This skin closes the outer face of a sloping tail panel on an unmanned aircraft. Each aircraft has two panels, left and right, so 200 skins a year.

Measure x aft from the panel's leading edge and heights from its chord plane. The panel is 624 mm long between its end fittings, with a constant 312 mm chord and a symmetrical section. The skin's inside, which lies a 0.1 mm glue line above the framework, stands 4.0 high at x 3.5, 6.9 at x 9, 12.1 at x 32, 15.5 at x 94 and 7.7 at x 235. From x 219 aft it is flat.

The skin starts in the leading strip's rebate at x 3.5 and ends at x 235, at the hinge of the control surface. A rear spar lies at x 224 to 228, and hinge leaves are bonded under the last 17 mm. Allow 0.1 mm for glue at each end.

The air load is up to 86 N over the panel, with twist from the control surface. It lives outdoors.

Twist governs here more than pressure: 86 N over 0.195 m² is only 440 Pa. I use 1 mm birch plywood with its grain at 45° to the span, where it is stiffest in shear.

The chord is constant, so the skin curves in one direction only. It is laser-cut flat, steamed over a form and painted. The length is 623.8 mm, which leaves the glue gap at both ends.

The front edge starts at 3.5 mm, so the tightest part of the nose belongs to the leading strip. The rear edge is one straight cut at 235 mm.

I put no hole or notch in it. As the section is the same all along, the skin then fits the other panel with its ends swapped, so there is one part to stock.

CAD program (CadQuery, mm):

```python
"""Tail outer skin."""

import math
import cadquery as cq

BOND = 0.1      # glue line
SKIN = 1                                # birch aircraft plywood with its grain at 45 degrees to the span, for torsion
NOSE_SEAM = 0.008
WEDGE = 0.7                             # aft of this share of the chord both faces are flat
TAIL_CHORD, TAIL_THICK = 312, 0.1
TAIL_PANEL = 624
RUDDER_X = 235


def foil(chord, thick, camber, u, side, out=0.0):
    """A point (x, z) of an aerofoil with a NACA four-digit nose, whose skin is SKIN thick: on the skin's inside, or out from it. u runs from 0 at the nose to 1 at the tail; side 1 is the upper face."""
    def on(v):
        f = v * v
        hump = lambda crest: 1 - (min(f, WEDGE) - crest) * (min(f, WEDGE) - crest + 2 * max(f - WEDGE, 0)) / ((WEDGE - crest) * (2 - WEDGE - crest))
        nose = 5 * (0.2969 * v - math.copysign(0.126 * f + 0.3516 * f ** 2 - 0.2843 * f ** 3 + 0.1036 * f ** 4, v))
        half = thick * (nose if f < 0.3 else hump(0.3) / 2)
        mean = camber * (1 - (f / 0.4 - 1) ** 2 if f < 0.4 else hump(0.4))
        return SKIN + (chord - SKIN) * f, (chord - SKIN) * (mean + side * half)
    (x, z), (xa, za), (xb, zb) = on(u), on(u - 1e-4), on(u + 1e-4)
    run = math.hypot(xb - xa, zb - za)
    return (x, side * out) if u >= 1 else (x - side * out * (zb - za) / run, z + side * out * (xb - xa) / run)


def foil_edge(chord, thick, camber, side, out=0.0, first=0.0, last=1.0):
    """The spline points of one face of the aerofoil in the XZ plane."""
    return [foil(chord, thick, camber, first + (last - first) * k / 16, side, out) for k in range(17)]


def tail_foil(y):
    return 0, TAIL_CHORD, TAIL_THICK, 0


def skin(panel, y0, y1, side):
    """One skin of a panel, from the leading strip to the trailing edge."""
    wires = []
    for y in (y0, (y0 + y1) / 2, y1):
        lead, *shape = panel(y)
        outside, inside = (foil_edge(*shape, side, out, math.sqrt(NOSE_SEAM)) for out in (SKIN, 0))
        section = (
            cq.Workplane("XZ", origin=(lead, y, 0))
            .spline(outside, parameters=list(range(17)))
            .lineTo(*inside[-1])
            .spline(inside[::-1], parameters=list(range(17)))
            .close()
        )
        wires.append(section.val())
    return cq.Workplane(obj=cq.Solid.makeLoft(wires))


TAIL_SPAN = (BOND, TAIL_PANEL - BOND)


def tail_cut(end):
    return (
        cq.Workplane("XY")
        .box(TAIL_CHORD + 40 - end, TAIL_PANEL + 20, 60, centered=False)
        .translate((end, -10, -30))
    )


result = skin(tail_foil, *TAIL_SPAN, 1).cut(tail_cut(RUDDER_X))
```
